A contactor hooks over the upper lip of a 35 mm hat rail, and a sprung catch has to snap behind the lower lip, 1 mm thick, and let go when a screwdriver's tip draws it down 2.5 mm; 300,000 a year. In mm from the rail's seat on the base and the rail's centreline, the catch slides in a groove 14.6 wide and 2.4 deep, from 17.75 to 28 below centre, behind which a 10.4 wide slot is open to depth 5. Its spring, 3.2 outside and 2.4 inside, stands at depth 1.75 on a lug 26.5 below centre, is 7 long at rest and pushes up with 3.6 to 7.3 N, while a 60 N upward wire pull 57 in front of the rail loads the catch with about 60 x 57 / 34.5 = 100 N.

The latch must slide easily, snap into its guide and stay there, so I mould it in acetal, which is springy and slides well without grease.

The catch reaches up 2.3 mm, about 2 mm of it behind the lip. Its rear is a ramp, so pressing the unit onto the rail pushes the latch down by itself. Its front face slopes from 0.75 to 1.4 mm behind the seat, to close in on the 1 mm lip. That slope turns the 100 N load into about 28 N of opening force. The spring gives only 3.6 N, so friction has to hold the rest, and this is to be tested.

Two legs, 1 mm thick, bend inward by 0.4 mm as their barbs pass the groove. The barbs then stop the latch at rest. A 2.1 mm peg guides the spring from inside and meets the lug after 2.5 mm of travel. The spring's window runs on below the lug, where it takes the screwdriver's tip.

CAD program (OpenSCAD, mm):

```openscad
// Rail latch, in its place at rest: x across, y toward the rail, z up.
// The rail's seat is at y = RAIL_FLOOR (66), the rail's centreline at z = 0.

$fn = 96;

DRAFT = 0.5;
PLAY = 0.2;
BARB = 0.4;
EDGE = 0.4;
AXIS = 32.5;
RAIL_FLOOR = 66;
BACK = 71;
LATCH_SPRING = [0.4, 3.2, 7, 9.5, 7];
RAIL_HALF = 17.75;
LATCH_X = 5;
LEG_X = 7.1;
LEG_Y = 68.2;
GUIDE_Z = -28;
LATCH_SEAT = -19.5;
LATCH_Y = 67.75;
LATCH_TRAVEL = 2.5;
PRY_Z = -30.7;
LATCH_REACH = 2.3;  // the sloped catch closes in behind the rail's lip
LATCH_SLOT = [0.75, 1.4];
LUG_Z = LATCH_SEAT - LATCH_SPRING[4];
eps = 0.01;

front = RAIL_FLOOR + 0.15;
rear = BACK - 0.15;
root = RAIL_FLOOR + LATCH_SLOT[0];
tip = RAIL_FLOOR + LATCH_SLOT[1];
nose = LATCH_REACH - RAIL_HALF;
bar = rear - 1.3;
window = LATCH_SPRING[1] / 2 + 0.5;
slit = LEG_X - 1;

side = [
    [front, -RAIL_HALF], [root, -RAIL_HALF], [tip, nose], [tip + EDGE, nose],
    [rear, -RAIL_HALF], [rear, -AXIS], [bar, -AXIS], [bar, PRY_Z], [front, GUIDE_Z]
];
leg = [
    [LATCH_X - eps, -RAIL_HALF], [LEG_X, -RAIL_HALF], [LEG_X, GUIDE_Z],
    [LEG_X + PLAY + BARB, GUIDE_Z], [LEG_X + PLAY + BARB, GUIDE_Z - EDGE],
    [LEG_X - PLAY, GUIDE_Z - 2], [slit, GUIDE_Z - 2], [slit, LATCH_SEAT],
    [LATCH_X - eps, LATCH_SEAT]
];

// Window cutter, full size at the face and narrowing by DRAFT towards end.
module window_cut(face, end) {
    way = sign(end - face);
    depth = abs(end - face) + eps;
    w = 2 * window + 2 * eps * tan(DRAFT);
    h = LATCH_SEAT - PRY_Z + 2 * eps * tan(DRAFT);
    inset = 2 * depth * tan(DRAFT);
    translate([0, face - way * eps, (PRY_Z + LATCH_SEAT) / 2])
        rotate([-90 * way, 0, 0])
            linear_extrude(depth, scale = [(w - inset) / w, (h - inset) / h])
                square([w, h], center = true);
}

module barbed_leg() {
    translate([0, LEG_Y, 0])
        rotate([90, 0, 0])
            linear_extrude(LEG_Y - front)
                polygon(leg);
}

union() {
    difference() {
        translate([-LATCH_X, 0, 0])
            rotate([90, 0, 90])
                linear_extrude(2 * LATCH_X)
                    polygon(side);

        // window for the spring; its lower end takes a screwdriver
        window_cut(front, LATCH_Y);
        window_cut(rear, LATCH_Y - eps);
    }

    // barbed legs: guide and outer stop
    barbed_leg();
    mirror([1, 0, 0]) barbed_leg();

    // spring guide and inner stop
    translate([0, LATCH_Y, LUG_Z + LATCH_TRAVEL])
        cylinder(d = 2.1, h = LATCH_SEAT + 1 - LUG_Z - LATCH_TRAVEL);
}
```
